- Carries 504 A continuously out through the lid of a sealed lithium cell.
- Heights are from the lid's underside, on the pole's axis. The lid is 3 mm thick with an 18 mm hole.
- Top: a flat, unbroken round face, 16 mm across, at 6.15 mm. An aluminium terminal or a customer's busbar is laser welded to it.
- Bottom: an aluminium connector is laser welded to a flat face at -3.6 mm.
- Seal: a rubber ring, 23 mm inside and 28 mm outside, is held at 1.6 mm thick against the lid's underside.
- A plastic collar is moulded round the pole. It fills the lid's hole and the space inside the seal, and rises to 5.8 mm. It must hold the pole against 1,000 N up or down and 6 N m of twist.
- Below the lid, an insulator leaves a 28.6 mm hole.
- The inner end is wet with electrolyte. 1,000,000 a year are needed.

Both neighbours that are welded on are aluminium, so the pole is too. Soft 1050 conducts well and can be cold headed, which forms stem and flange without cutting.

The flange is 28 mm across to back the whole seal, and 2 mm thick, which fills the height between seal and connector. On an upward pull it meets the collar's rim inside the seal. Shear at its root is 1,000 / (π x 16 x 2) = 10 MPa.

A groove, 14 mm across and 2 mm high, is rolled in just above the lid. The collar fills it and stops the pole downward. The 1.15 mm of metal above the groove sees 1,000 / (π x 14 x 1.15) = 20 MPa of shear. The groove is also the narrowest path for current: 504 A / 154 mm² = 3.3 A/mm².

The face stands 0.35 mm above the collar, so a busbar seats on metal. The stem below the groove is drawn plain; a knurl is rolled there to take the twist.

CAD program (CadQuery, mm):

```python
"""Positive pole."""

import cadquery as cq

HEIGHT = 204.5
POLE_TOP = 207.2
WRAP_T = 0.15
PATCH_T = 0.3
LID_T = 3
LID_TOP = HEIGHT - PATCH_T - WRAP_T
LID_Z = LID_TOP - LID_T
POLE_D = 16  # the format's welding face
FLANGE_D, FLANGE_T = 28, 2
GROOVE_D, GROOVE_Z, GROOVE_H = 14, LID_T, 2  # locks the pole in its collar
POLE_H = POLE_TOP - LID_Z
SEAL_T = 1.6

# z = 0 is the lid's underside; the knurl below the groove, which takes the 6 N m of twist, is drawn plain
flange = cq.Workplane("XY", origin=(0, 0, -SEAL_T)).circle(FLANGE_D / 2).extrude(-FLANGE_T)
shank = cq.Workplane("XY", origin=(0, 0, -SEAL_T)).circle(POLE_D / 2).extrude(SEAL_T + POLE_H)
groove = (
    cq.Workplane("XY", origin=(0, 0, GROOVE_Z))
    .circle(POLE_D / 2)
    .circle(GROOVE_D / 2)
    .extrude(GROOVE_H)
)

result = flange.union(shank).cut(groove)
```
